Draw the tyre for the drive wheels of a restaurant robot. The wheel drum is aluminium, 143.6 mm in diameter at its inner face and tapering by 1° a side to 142.1 mm at the outer, 42 mm along. A 4 mm side plate, 143.4 mm across, continues it inward. The axle runs 86.5 mm above the floor, and the wheel turns in a chassis opening 55 mm wide.

Each tyre carries about 110 N and passes up to 12 N m, at 1.2 m/s, in both directions. Floors are tiled, often wet, sometimes greasy, and washed with detergent. The tyre must never go flat. Two per robot, 6,000 a year.

A tyre that cannot go flat is a solid one. I choose NBR because it stands fat and oil, and compression moulding, which suits a thick ring at this volume.

On the drum the outside is 173 mm, set by the axle's height, which leaves about 15 mm of rubber. A width of 45 mm leaves about 5 mm each side in the opening, and 9 mm edge radii help it over joints and sills. The bore follows the drum's taper, but is moulded 1 mm smaller in diameter, and the tyre is stretched onto the drum and bonded. Moulded rubber holds no close fit: a ring of this size varies by some ±0.7 mm in diameter, so with a bore of the drum's own size about half the tyres would sit loose, by up to 0.35 mm all round. With 1 mm every tyre is stretched, by 0.3 to 1.7 mm. The stretch swells the outside by about 0.9 mm, so that is moulded at 172.1 mm. At 12 N m the bond carries 167 N over some 19,000 mm², under 0.01 MPa. The tyre also reaches 2.5 mm over the side plate.

For wet tiles there are 24 cross grooves on each half, 3 mm wide and 2.5 mm deep, staggered between the halves. They run out at the sides, so each mould half draws off straight. They stop 3 mm short of the middle, which leaves a plain band for the parting line.

The part in CadQuery (millimetres):

```python
"""Tyre, as moulded, before it is stretched onto the drum. z runs outward along the axle, from the middle of the tyre's width."""

import math
import cadquery as cq

SIDES = (-1, 1)  # inner half, outer half
DRAFT = math.tan(math.radians(1))
WHEEL_R = 86.5
TYRE_W = 45
DRUM_R = 71.8
DRUM_FACE = -20
STRETCH, SWELL = 1, 0.9  # in diameter: the bore is so much smaller than the drum, and the outside grows so much on it
SHOULDER_R = 9


def drum_r(z):
    return DRUM_R - DRAFT * (z - DRUM_FACE)


half, outside = TYRE_W / 2, WHEEL_R - SWELL / 2
tyre = (
    cq.Workplane("XZ")
    .moveTo(drum_r(-half) - STRETCH / 2, -half)
    .lineTo(outside - SHOULDER_R, -half)
    .tangentArcPoint((outside, -half + SHOULDER_R), relative=False)
    .lineTo(outside, half - SHOULDER_R)
    .tangentArcPoint((outside - SHOULDER_R, half), relative=False)
    .lineTo(drum_r(half) - STRETCH / 2, half)
    .close()
    .revolve(360, (0, 0, 0), (0, 1, 0))
)
for s in SIDES:
    grooves = (
        cq.Workplane("XY", origin=(0, 0, 3 * s))
        .polarArray(outside - 0.75, 3.75 * s, 360, 24)
        .rect(3.5, 3)
        .extrude(s * (half - 3))
    )
    tyre = tyre.cut(grooves)

result = tyre
```
